- Task: close the cable entry of an outdoor solar connector by hand or with a simple tool.
- Datum: z = 0 at the nut's own front face when tight; the cable leaves toward -z.
- Housing: M15 x 1.5 outside thread, back to z = -8; a flange 18.8 mm across stands at z = 0.8.
- Clamp inside: a ring 13 mm across, z = -8 to -9.5, then fingers to z = -17. They are 11.6 mm across at z = -16.3 when free and must be pressed in to 10.0 mm there.
- Cable: up to 6.1 mm.
- It must allow later retightening.
- Connectors pass a slot 22 mm high.
- A cable pull of 80 N reaches the nut through the fingers.
- -40 to +85 °C, rain; one million a year.

The nut needs an inside thread and a smooth cone in one cheap piece. It is injection moulded in polyamide 6, with an unscrewing core for the thread.

The thread is 9.2 mm long and reaches past the end of the housing's thread. Behind it a cone of 15° half angle presses the fingers in by 0.8 mm. That takes 0.8 / tan 15° = 3 mm of travel, or two turns. A 30° cone would need less than one, but without friction it would take about twice the thrust for the same squeeze.

The tight nut stops 0.8 mm short of the flange, which keeps half a turn for retightening.

Outside it starts at 18.8 mm, flush with the flange, and tapers to 16.6 mm over 20 mm. Twelve flutes, 0.6 mm deep, give fingers or a tool a hold; they run along the pull and so need no slides. The rear hole is 7.6 mm and clears the thickest cable by 0.75 mm all round.

CAD program (CadQuery, mm):

```python
"""Gland nut."""

import math
import cadquery as cq

BORE_DRAFT = 0.5
BODY_D = 18.8
THREAD_D = 15
NUT_L, NUT_BAND, NUT_END_D, NUT_HOLE_D = 20, 6.5, 16.6, 7.6
FLUTES, FLUTE_W, FLUTE_DEPTH = 12, 2, 0.6
NUT_THREAD_L, NUT_FLOOR_Z = 9.2, -18
NUT_CONE, NUT_CONE_Z = 15, -16.3  # the cone's half angle, and where it bears on the fingers
FINGER_T = 1.1
FINGER_ID = (9.6, 9.4)
FINGER_CLOSE = 0.8  # how far the tight nut bends each finger in


def slope(length, angle=BORE_DRAFT):
    return length * math.tan(math.radians(angle))


def turned(*points):
    """A solid of revolution about Z through (radius, z) points."""
    return cq.Workplane("XZ").polyline(points).close().revolve(360, (0, 0, 0), (0, 1, 0))


def nut_bore():
    r, end, closed = THREAD_D / 2, -NUT_THREAD_L, FINGER_ID[1] / 2 + FINGER_T - FINGER_CLOSE
    cone = [(closed + slope(z - NUT_CONE_Z, NUT_CONE), z) for z in (end - 0.8, NUT_FLOOR_Z)]
    return turned((0, 0), (r + 0.3, 0), (r, -0.3), (r, end), *cone, (NUT_HOLE_D / 2, NUT_FLOOR_Z), (NUT_HOLE_D / 2, -NUT_L), (0, -NUT_L))


band, end = BODY_D / 2 - slope(NUT_BAND), NUT_END_D / 2
part = turned((0, 0), (BODY_D / 2, 0), (band, -NUT_BAND), (end, -NUT_L), (0, -NUT_L))
part = part.faces("<Z").edges().fillet(1.2)

flute = (
    cq.Workplane("XY", origin=(band - FLUTE_DEPTH + 1, 0, -NUT_BAND))
    .rect(2, FLUTE_W)
    .workplane(offset=NUT_BAND - NUT_L)
    .center(end - band, 0)
    .rect(2, FLUTE_W + 0.3)
    .loft(combine=False)
)
for i in range(FLUTES):
    part = part.cut(flute.rotate((0, 0, 0), (0, 0, 1), 15 + i * 360 / FLUTES))

result = part.cut(nut_bore())
```
